Loose leads on a toy robot end up in its tracks, so we need a clip that holds them against the body. There are three on each robot: 60,000 a year.

It plugs into a hole of the building system, 8.1 mm across with a 0.4 mm chamfer. The hole goes through a rod 10 mm wide and 10 mm thick, but another peg already fills the far half, so only 5 mm of depth is free.

The leads run parallel to the hole's axis and pass beside the rod, which means more than 5 mm from that axis. One clip holds either two round leads of 3.2 mm, or one such lead and three wires of 1.3 mm. A child presses them in from the side, without threading a plug through, and they must stay in when the robot moves. It carries only the leads' weight.

Leads that snap in from the side need jaws that open and close many times, so I mould the clip in polypropylene, which bends repeatedly without cracking.

The jaws are about 1 mm thick and enclose a pocket of 9.5 x 7 mm, which takes either set of leads. The pocket begins just over 5 mm from the peg's axis, so the leads clear the rod. The mouth at the outer end is 1 mm wide, because it has to hold the thin wires by itself: beside the thick lead 3.8 mm of the pocket's 7 mm width stays free, so a 1.3 mm wire can slip past it. A mouth of 2.4 mm would hold the thick lead, but it is 1.1 mm wider than the wire and would let it out.

A 3.2 mm lead spreads the mouth by 2.2 mm. Each jaw then bends by 1.1 mm, which takes about 2 N and strains it by about 1.8%; polypropylene bears that. A push on the ends of the jaws also bends them inward, so a lead could jam on a small bevel. The lips are therefore 2.5 mm deep, and over their outer 2 mm the mouth flares to 2.6 mm, so that the lead wedges it open.

The peg is 4.9 mm long, to stay clear of the one in the far half of the hole. It is hollow and slit into four fingers with an 8.3 mm bead. Two slides close round that bead in the mould. The block above the peg is cored from the top, so that its walls stay thin.

CAD program (CadQuery, mm):

```python
"""Cable clip."""

import math
import cadquery as cq

PITCH = 10                      # hole pitch, and the section of every rod
HALF = PITCH / 2
HOLE = 8.1                      # peg and bearing hole at its mouth
DRAFT = 0.6
BITE = 0.2
PEG = HOLE + 0.02               # the root of a peg only centres it; its fingers grip
PEG_BORE, BEAD = 6.2, 0.4       # the hollow of a peg, and the land of its bead
PEG_NOSE, PEG_LEAD = 0.6, 20    # length and angle of its lead-in
PEG_SLIT = 1.8
FINGER = 5
CLIP_HIGH = 9.8
CLIP_REACH = 17
CLIP_JAW = 1
CLIP_GAP = 1                    # the mouth is narrower than a 1.3 wire
CLIP_LIP = 2.5                  # depth of the lips on both sides of the mouth


def level(z, x=0):
    """A workplane at height z that looks down; its y is reversed."""
    return cq.Workplane(cq.Plane((x, 0, z), (1, 0, 0), (0, 0, -1)))


def rounded(wide, long, corner):
    """A rectangle with rounded corners."""
    return cq.Sketch().rect(wide, long).vertices().fillet(corner)


def peg_core(long, finger=FINGER):
    """The hollow of a peg, and the slits between its four fingers."""
    core = level(long).circle(PEG_BORE / 2).extrude(long - 0.5, taper=DRAFT)
    for wide, across in ((PEG_SLIT, PITCH), (PITCH, PEG_SLIT)):
        core = core.union(level(long).rect(wide, across).extrude(min(finger, long - 0.6), taper=DRAFT))
    return core


def spigot(long, finger=FINGER):
    """A hollow peg with a lead-in, slit into four fingers. The root centres the peg in the hole's mouth;
    the bead bends each finger in, so that it presses and the hole's wall is hardly stretched."""
    neck, bead = PEG / 2 - (long - 1.4) * math.tan(math.radians(DRAFT)), (HOLE + BITE) / 2
    nose, tip = long - PEG_NOSE, bead - PEG_NOSE * math.tan(math.radians(PEG_LEAD))
    return (
        cq.Workplane("XZ")
        .polyline([(0, 0), (PEG / 2, 0), (neck, long - 1.4), (bead, nose - BEAD), (bead, nose), (tip, long), (0, long)])
        .close()
        .revolve(360, (0, 0, 0), (0, 1, 0))
        .cut(peg_core(long, finger))
    )


high = CLIP_HIGH

jaw_low, inner = high - HALF, HALF - 0.5 - CLIP_JAW

part = (
    cq.Workplane("XY")
    .moveTo(0, HALF)
    .threePointArc((-HALF, 0), (0, -HALF))
    .lineTo(HALF, -HALF)
    .lineTo(HALF, HALF)
    .close()
    .extrude(high, taper=DRAFT)
)
jaws = (
    cq.Workplane("XY", origin=(CLIP_REACH / 2 + 1, 0, jaw_low))
    .placeSketch(rounded(CLIP_REACH - 2, PITCH - 1, 3))
    .extrude(HALF, taper=DRAFT)
)
pocket = (
    level(high, (CLIP_REACH + HALF - CLIP_LIP) / 2 + 0.05)
    .placeSketch(rounded(CLIP_REACH - HALF - CLIP_LIP, 2 * inner, 1.5))
    .extrude(HALF, taper=DRAFT)
)
mouth = level(high, CLIP_REACH - 1).rect(4, CLIP_GAP).extrude(HALF, taper=DRAFT)
flare = (                               # the mouth flares outward, so that a thick lead wedges it open
    level(high)
    .polyline([(CLIP_REACH - 3.2, 0), (CLIP_REACH + 0.8, -1.6), (CLIP_REACH + 0.8, 1.6)])
    .close()
    .extrude(HALF, taper=DRAFT)
)
part = part.union(jaws).cut(pocket).cut(mouth).cut(flare)

part = part.union(spigot(HALF - 0.1).rotate((0, 0, 0), (1, 0, 0), 180))
part = part.cut(level(high).circle((HOLE - 0.2) / 2).extrude(high - 1.5, taper=DRAFT))

result = part
```
